This arm lets a round hatch swing up by 100° on a hinge hidden behind the front panel of a fogger. 200 a year.

Take the hinge axis as datum, x along it, y up, z out of the cabinet. Hatch shut: its back has a pad at z +1, from y −61 to −33 and 36 wide, with pilot holes for 2.9 mm screws at x ±11, y −55 and −43. The panel, its frame and seal lie between the axis and the hatch; their edge comes to 27 mm from the axis at most. The frame's back is at z +4, from y −23.5 to −11, and should stop the arm when open.

Two hinge shafts, Ø4 with a flat 1.5 from the axis, enter from both ends by 12 mm; the hinges begin at x ±18.3. Each resists with 0.15 N·m. Allow for 50 N on the open hatch, 143 mm from the axis, against the stop.

The hinge sits behind the panel and the hatch in front of its edge, so the arm has to reach round that edge. It is a gooseneck: an arc about the hinge axis with 29 mm inner radius, which passes the 27 mm obstacle with 2 mm to spare all through the swing.

A straight spoke joins the arc's inner end to the axis. It is 8 mm thick, 4 mm to each side of the axis, so at 100° it lies flat on the frame's back and is the stop. There 50 N × 143 mm = 7.2 N·m bends it: over 36 × 8²/6 = 384 mm³ that is 19 MPa, which printed resin bears.

The arm is 36 mm wide, so it has 0.3 mm of play beside each hinge. The shafts are glued into a flatted hole that keeps them from turning. A 7 mm foot takes four screws into the hatch.

It is printed in resin lying on its side, which puts the bending along the layers.

The model, in CadQuery:

```python
"""Hinge arm."""

import math
import cadquery as cq

WALL = 3
RING_T = 5
HINGE_Y = 91
HINGE_Z = -12
HATCH_OPEN = 100
STAY_SHAFT = 4
STAY_SHAFT_FLAT = 1.5
ARM_W, ARM_R, ARM_T, ARM_SEAT, ARM_FOOT, ARM_ENDS, ARM_SCREWS = 36, 29, 8, -11, 7, (30, 58), [(-11, 36), (11, 36), (-11, 48), (11, 48)]
CLEAR_M3 = 3.4


def sin(degrees):
    return math.sin(math.radians(degrees))


def cos(degrees):
    return math.cos(math.radians(degrees))


def flatted(d, flat_at, grow=0):
    """A round section with a flat on its +y side."""
    r, flat = d / 2 + grow, flat_at + grow
    half = math.sqrt(r**2 - flat**2)
    return cq.Workplane("YZ").moveTo(flat, -half).threePointArc((-r, 0), (flat, half)).close()


def on_arc(r, a):
    return (-r * cos(a), -r * sin(a))


spoke, reach = -HINGE_Z - WALL - RING_T, ARM_R + ARM_T
seat = ARM_SEAT - HINGE_Z
sweep = HATCH_OPEN - 3  # the curved part ends inside the spoke
foot_l = HINGE_Y - ARM_R - 1 - ARM_ENDS[0]

arm = (
    cq.Workplane("YZ")
    .moveTo(*on_arc(reach, 0))
    .threePointArc(on_arc(reach, sweep / 2), on_arc(reach, sweep))
    .lineTo(*on_arc(ARM_R, sweep))
    .threePointArc(on_arc(ARM_R, sweep / 2), on_arc(ARM_R, 0))
    .close()
    .extrude(ARM_W / 2, both=True)
)
arm = arm.union(
    cq.Workplane("YZ")
    .transformed(rotate=(0, 0, HATCH_OPEN))
    .center(-reach / 2, 0)
    .rect(reach, 2 * spoke)
    .extrude(ARM_W / 2, both=True)
)
arm = arm.union(cq.Workplane("YZ").circle(spoke).extrude(ARM_W / 2, both=True))
arm = arm.union(
    cq.Workplane("XY")
    .box(ARM_W, foot_l, ARM_FOOT)
    .translate((0, -ARM_R - 1 - foot_l / 2, seat - ARM_FOOT / 2))
)
arm = arm.cut(flatted(STAY_SHAFT, STAY_SHAFT_FLAT, 0.05).extrude(ARM_W, both=True))
arm = arm.cut(
    cq.Workplane("XY", origin=(0, 0, seat))
    .pushPoints([(x, y - HINGE_Y) for x, y in ARM_SCREWS])
    .circle(CLEAR_M3 / 2)
    .extrude(-ARM_FOOT)
)

result = arm
```
